Side covering of a round stool seat. Heights are from the underside of the seat board.

- Board: 288 mm across, 9 mm thick, lower edge rounded to 2 mm. A recess 1 mm deep runs under it from 125 mm radius to the rim.
- Cushion: soft foam on the board, 288 mm across at its foot and 286 mm at its top, 43 mm thick.
- Top covering: comes down over the cushion's edge and tucks in behind this part. The two meet at 43.5 mm.
- A thin flat cloth later closes the underside, which must be level for it.
- Finished seat: 290 mm across.
- Legs rub on it, and sweat and drinks reach it. It stays taut while the foam is squashed thousands of times.
- 50,000 seats a year.

The side takes rubbing and moisture, so I choose black vinyl-coated cloth, 1 mm thick. A strip is die-cut and sewn into a ring. Over the 288 mm board it finishes at 290 mm.

The ring rises 43.5 mm to the joint with the top covering, where it lies outside the tucked edge and is sewn to it. The joint is therefore on the side of the seat and not on the sitting surface.

At the bottom the cloth rounds the board's edge and turns 20 mm inward, to 125 mm radius. A single layer fills the recess exactly: the cloth is as thick as the recess is deep, so the underside stays level as long as the hem lies unfolded. Twenty millimetres is also enough to grip while pulling the cover tight, and to staple clear of both the board's rim and the cut edge.

An uncut hem would not lie unfolded all round. The ring is 908 mm long at the middle of the cloth, and the hem's cut edge has only 785 mm to lie on, so 123 mm is surplus there. Pleated, it would be three layers thick and stand 2 mm out of the recess. The strip therefore has 36 V-notches along its lower edge, each 4 mm wide and 15 mm deep. They take out 144 mm, so the tabs between them lie side by side in one layer, and each tab is stapled. The notches end at 140 mm radius, where 28 mm is still surplus. That is 3% of the ring, and the cloth gives that much as it is pulled tight. The CAD model below shows the hem turned in, so each notch has closed to 0.6 mm at the cut edge.

CAD program (CadQuery, mm):

```python
"""Cover band."""

import cadquery as cq

SEAT_D = 290
SEAM_DOWN = 9.5
CLOTH_T = 1
WRAP = 20
NOTCHES = 36  # V-notches in the hem, 4 wide in the flat strip
NOTCH_DEEP = 15
NOTCH_GAP = 0.6  # what stays open at the cut edge once the hem is turned in
DUST_T = 0.5
BOARD_T = 9
BOARD_EDGE_R = 2
FOAM_T = 43
SEAT_H = DUST_T + BOARD_T + FOAM_T + CLOTH_T
BAND_H = SEAT_H - SEAM_DOWN

band = (
    cq.Workplane("XY")
    .circle(SEAT_D / 2)
    .extrude(BAND_H - DUST_T)
    .edges("<Z")
    .fillet(BOARD_EDGE_R + CLOTH_T)
    .faces(">Z")
    .shell(-CLOTH_T)
    .faces("<Z")
    .workplane()
    .hole(SEAT_D - 2 * WRAP)
)

# Notches between the hem's tabs, as they lie on the board
hem_r = SEAT_D / 2 - WRAP
notch = (
    cq.Workplane("XY")
    .polyline([
        (hem_r - 1, -NOTCH_GAP / 2),
        (hem_r, -NOTCH_GAP / 2),
        (hem_r + NOTCH_DEEP, 0),
        (hem_r, NOTCH_GAP / 2),
        (hem_r - 1, NOTCH_GAP / 2),
    ])
    .close()
    .extrude(2 * CLOTH_T, both=True)
)
for i in range(NOTCHES):
    band = band.cut(notch.rotate((0, 0, 0), (0, 0, 1), (i + 0.5) * 360 / NOTCHES))

result = band
```
